150 a year: the fork that carries a tilting camera head and pans with it, under 10 m of water.

Datum: the tilt axis where it crosses the pan axis; "behind" runs along the pan axis.
- Pan shaft: its 95.4 flange seats 107 behind, with a 67.95 spigot 3 long and four M3 screws on 85. A fixed collar ends 130 behind.
- Head: 83 across its hubs, sweeping a 66 radius. Its 12 mm trunnions run in 12 x 21 x 5 bearings, outer faces 51.5 from the pan axis.
- Tilt drive in one arm: idler gears 36 and 72 behind, just outside the arm's face on M3 shoulder screws; motor 16 x 40, lying across, 95 behind, on a plate with two M3 screws 28 apart.
- Circuit board on the other arm: 38 x 68, centred 54 behind, level with the arm's face on two M3 screws 36 apart.
- Outer covers, 10 thick and hollowed 8 deep: six M3 screws each, at ±27.7 across (0 behind), ±31 (61) and ±32 (124).
- Tilt stop: a 4 mm pin through the board's arm, 17 behind, pressed in with sealing compound.
- Gas fill valve: M8 x 1, in the base.
- Everything stays within 74 of the pan axis, and within 71 from 125 behind on, where two fixed lamps stand beside the fork.

Load: 110 N sideways at the tilt axis.

The fork is a pressure-tight housing as well as a bracket, so it is one piece of 6061-T6 without joints between base and arms.

The arms stand 84 apart, 0.5 clear of each hub, and are 10.5 thick. Pockets 7.5 deep, open to the outside, take the motor's plate in one arm and leads in the other, and leave a 3 mm wall. Gears and board stand on bosses level with the arms' outer faces, inside the hollow covers. If one arm took the whole side load, 78 above the base, the stress would be 110 × 78 / 650 = 13 MPa.

Each trunnion bore has the bearing seat outside and an X-ring groove inside, so water stops before the bearing. The motor lies across a 68 mm room in the base, through a 16.2 bore. Face grooves for 1.5 mm O-rings surround the pockets and the shaft's spigot.

It is milled from solid, which needs no casting tool and leaves no pores to leak. The arms are finished while the metal between them still supports them. Anodising protects the outside.

CAD program (FreeCAD, mm):

```python
"""Fork. The origin lies on the pan axis, 185 behind the tilt axis; z runs along the pan axis toward the tilt axis, and x along the tilt axis."""

import FreeCAD as App
import Part
from FreeCAD import Vector
from math import acos, atan2, cos, hypot, pi, radians, sin

PITCH = {2: 0.4, 2.5: 0.45, 3: 0.5, 4: 0.7, 5: 0.8, 6: 1, 8: 1, 10: 1, 12: 1.5, 16: 1.5, 20: 1.5, 24: 1.5}
GROOVE = {2: (2.6, 1.5), 1.5: (2.1, 1.15)}  # O-ring cord: width and depth of its groove
X_GROOVE = (2, 1.6)
X_GAP = 0.2
BEARINGS = {6002: (15, 32, 9), 6801: (12, 21, 5), 6802: (15, 24, 5), 6803: (17, 26, 5), 6903: (17, 30, 7), 7900: (10, 22, 6), 7901: (12, 24, 6)}
SEATS = {number: d - 0.01 for number, (_, d, _) in BEARINGS.items()}  # M7, in aluminium
FINE_MODULE = 0.5
PINION_TEETH = 20
WHEEL_TEETH = 72
PINION_STEP, WHEEL_STEP = FINE_MODULE * (PINION_TEETH + WHEEL_TEETH) / 2, FINE_MODULE * WHEEL_TEETH
SMALL_MOTOR_D = 16
PAN_FLANGE_D = 96
FORK_SEAT = 78
FORK_ROOM_D = 68
FORK_BOLT_R = 42.5
FORK_R, FORK_HALF, FORK_FLAT, FORK_Z0, FORK_Z1, FACET = 54, 52.5, 38, 56, 107, (44, 86)
ARM_X = 42
ARM_ROOT = 35.5
ARM_TIP_R = 31
TILT_Z = 185
TIP_BEVEL = 2.5
ARM_FLOOR = 45
ARM_ROOM = 21
ARM_ROOM_Z = 80
COVER_SCREWS = [(s * y, z) for s in (-1, 1) for y, z in ((32, 61), (31, 124), (27.7, 185))]
TILT_IDLERS = (TILT_Z - 2 * WHEEL_STEP, TILT_Z - WHEEL_STEP)
TILT_MOTOR_Z, TILT_PLATE_SCREW = TILT_IDLERS[0] - PINION_STEP, 14
TRUNNION_D = 12
TRUNNION_OUT = 51.5
STOP_R = 17
STOP_D = 4
TILT_SEAL_X, TILT_RELIEF_D = ARM_X + 2, 17
X, Z = Vector(1, 0, 0), Vector(0, 0, 1)
SIDES = (-1, 1)


def prism(outline, x, depth):
    """Extrudes an outline drawn in (y, z) along x, starting at the given x."""
    return outline.translated(Vector(x, 0, 0)).extrude(Vector(depth, 0, 0))


def block(x0, x1, y0, y1, z0, z1):
    return Part.makeBox(x1 - x0, y1 - y0, z1 - z0, Vector(x0, y0, z0))


def hole(points, way, d, depth, lead=0):
    """Holes that start at the points and run along way; lead is a chamfer at the mouth."""
    tools = [Part.makeCylinder(d / 2, depth, Vector(*p), way) for p in points]
    if lead:
        tools += [Part.makeCone(d / 2 + lead, d / 2, lead, Vector(*p), way) for p in points]
    return tools


def tapped(points, way, size, depth):
    """Blind threads, with the tap drill running on for two pitches."""
    return hole(points, way, size, depth) + hole(points, way, size - PITCH[size], depth + 2 * PITCH[size])


def seal_groove(room, cord, gap):
    """The groove for an O-ring round room(0, depth); gap runs from the edge of the room to the middle of the O-ring."""
    width, depth = GROOVE[cord]
    return room(gap + width / 2, depth).cut(room(gap - width / 2, depth))


def belted(*circles):
    """The outline of a belt round (y, z, radius) circles, given anticlockwise."""
    def rim(circle, a):
        y, z, r = circle
        return Vector(0, y + r * cos(a), z + r * sin(a))

    following = circles[1:] + circles[:1]
    angles = []
    for (y0, z0, r0), (y1, z1, r1) in zip(circles, following):
        angles.append(atan2(z1 - z0, y1 - y0) - acos((r0 - r1) / hypot(y1 - y0, z1 - z0)))
    edges = []
    for c0, c1, a, b in zip(circles, following, angles, angles[1:] + angles[:1]):
        middle = a + ((b - a) % (2 * pi)) / 2
        edges.append(Part.LineSegment(rim(c0, a), rim(c1, a)).toShape())
        edges.append(Part.Arc(rim(c1, a), rim(c1, middle), rim(c1, b)).toShape())
    return Part.Face(Part.Wire(edges))


def wheel_bolts(radius, start=45):
    return [(radius * cos(radians(a)), radius * sin(radians(a))) for a in range(start, 360, 90)]


def side_outline():
    """In (y, z): the faceted base, and the arm tapered to the round tip."""
    reach_y, reach_z = -ARM_ROOT, TILT_Z - FORK_Z1
    a = atan2(-reach_z, -reach_y) + acos(ARM_TIP_R / hypot(reach_y, reach_z))
    y, z = ARM_TIP_R * cos(a), TILT_Z + ARM_TIP_R * sin(a)
    half = [
        (2 * FORK_R - FACET[0], FORK_Z0),
        (2 * FORK_R - FACET[0], 2 * FACET[1] - FORK_Z1),
        (FACET[0], FORK_Z1),
        (ARM_ROOT, FORK_Z1),
        (y, z),
    ]
    points = [Vector(0, -v, w) for v, w in reversed(half)] + [Vector(0, v, w) for v, w in half]
    edges = [Part.LineSegment(p, q).toShape() for p, q in zip(points, points[1:])]
    edges.append(Part.Arc(points[-1], Vector(0, 0, TILT_Z + ARM_TIP_R), points[0]).toShape())
    return Part.Face(Part.Wire(edges))


def tip_outline():
    """The chamfer inside each arm's tip follows it; it flares, so that the chamfer runs out."""
    return belted((0, TILT_Z, ARM_TIP_R), (0, TILT_Z - 60, ARM_TIP_R + 11))


def arm_room(grow):
    y, z, r = ARM_ROOM - 3.5, ARM_ROOM_Z + 3.5, 3.5 + grow
    return belted((0, TILT_Z, ARM_ROOM + grow), (-y, z, r), (y, z, r))


def fork_seal(grow, depth):
    return Part.makeCylinder(FORK_ROOM_D / 2 + grow, depth, Vector(0, 0, FORK_SEAT))


FACET_WAY = Vector(0, FACET[1] - FORK_Z1, FACET[0] - FORK_R).normalize()  # into the upper facet
FACET_MIDDLE = Vector(0, (FACET[0] + FORK_R) / 2 - 1, (FACET[1] + FORK_Z1) / 2 + (FORK_Z1 - FACET[1]) / (FORK_R - FACET[0]))

# Base outline, run up to above the tips
z_top = TILT_Z + ARM_TIP_R + 1
fork = Part.makeCylinder(FORK_R, z_top - FORK_Z0, Vector(0, 0, FORK_Z0))
fork = fork.common(block(-FORK_HALF, FORK_HALF, -FORK_R - 1, FORK_R + 1, FORK_Z0, z_top))
fork = fork.fuse(block(-FORK_HALF, FORK_HALF, -FORK_FLAT, FORK_FLAT, FORK_Z0, z_top)).removeSplitter()
corners = [
    e for e in fork.Edges
    if e.BoundBox.ZLength > 1
    and abs(abs(e.CenterOfMass.y) - FORK_FLAT) < 0.1
    and abs(e.CenterOfMass.x) < FORK_HALF - 1
]
fork = fork.makeFillet(8.5, corners)

# Side outline
side = prism(side_outline(), -FORK_R, 2 * FORK_R)
roots = [
    e for e in side.Edges
    if abs(abs(e.CenterOfMass.y) - ARM_ROOT) < 0.1 and abs(e.CenterOfMass.z - FORK_Z1) < 0.1
]
fork = fork.common(side.makeFillet(6.5, roots))

# Gap between the arms
gap = block(-ARM_X, ARM_X, -FORK_R, FORK_R, FORK_Z1, 2 * TILT_Z)
corners = [
    e for e in gap.Edges
    if abs(abs(e.CenterOfMass.x) - ARM_X) < 0.1 and abs(e.CenterOfMass.z - FORK_Z1) < 0.1
]
fork = fork.cut(gap.makeFillet(5.5, corners)).removeSplitter()

# Chamfers inside the tips
waste = block(-ARM_X - TIP_BEVEL, ARM_X + TIP_BEVEL, -FORK_R, FORK_R, TILT_Z - 40, TILT_Z + 40)
for s in SIDES:
    tip = prism(tip_outline(), s * ARM_X, s * (FORK_HALF - ARM_X))
    inner = [e for e in tip.Edges if abs(abs(e.CenterOfMass.x) - ARM_X) < 0.1]
    waste = waste.cut(tip.makeChamfer(TIP_BEVEL, inner))
fork = fork.cut(waste).removeSplitter()

cuts = hole([(0, 0, FORK_Z0)], Z, PAN_FLANGE_D, FORK_SEAT - FORK_Z0)
cuts += hole([(0, 0, FORK_SEAT)], Z, FORK_ROOM_D, FORK_Z1 - 3 - FORK_SEAT, 0.5)
cuts.append(seal_groove(fork_seal, 1.5, 3))
cuts += tapped([(x, y, FORK_SEAT) for x, y in wheel_bolts(FORK_BOLT_R)], Z, 3, 7)
for s in SIDES:
    face, axis, way = s * FORK_HALF, (s * FORK_HALF, 0, TILT_Z), Vector(-s, 0, 0)
    depth = FORK_HALF - ARM_FLOOR
    room = prism(arm_room(0), face, -s * depth)
    room = room.cut(prism(belted((0, TILT_Z, 13.5), (0, TILT_Z - STOP_R, STOP_D)), face, -s * depth))
    for z in TILT_IDLERS:
        room = room.cut(Part.makeCylinder(5, depth, Vector(face, 0, z), way))
    cuts.append(room)
    cuts.append(seal_groove(lambda grow, deep: prism(arm_room(grow), face, -s * deep), 1.5, 2.2))
    cuts += hole([axis], way, SEATS[6801], FORK_HALF - TRUNNION_OUT + 5, 0.5)  # bearing 6801, M7
    cuts += hole([axis], way, TILT_RELIEF_D, FORK_HALF - TRUNNION_OUT + 5.5)
    cuts += hole([axis], way, TRUNNION_D + X_GAP, FORK_HALF - ARM_X)
    cuts += hole([(s * (TILT_SEAL_X + X_GROOVE[0] / 2), 0, TILT_Z)], way, TRUNNION_D + 2 * X_GROOVE[1], X_GROOVE[0])  # X-ring
    cuts += hole([(s * ARM_FLOOR, 0, TILT_MOTOR_Z)], way, SMALL_MOTOR_D + 0.2, 14)
    cuts += tapped([(face, 0, z) for z in TILT_IDLERS], way, 3, 6.8)
    cuts += tapped([(face, y, z) for y, z in COVER_SCREWS], way, 3, 6)
cuts += tapped([(ARM_FLOOR, s * TILT_PLATE_SCREW, TILT_MOTOR_Z) for s in SIDES], -X, 3, 7)
cuts += hole([(-FORK_HALF, 0, TILT_Z - STOP_R)], X, STOP_D, FORK_HALF - ARM_X)  # stop pin, H7
cuts += tapped([FACET_MIDDLE], FACET_WAY, 8, 9.5)  # fill valve, M8 x 1
cuts += hole([FACET_MIDDLE], FACET_WAY, 3, 19)
for tool in cuts:
    fork = fork.cut(tool)

result = fork.removeSplitter()
Part.show(result)
```
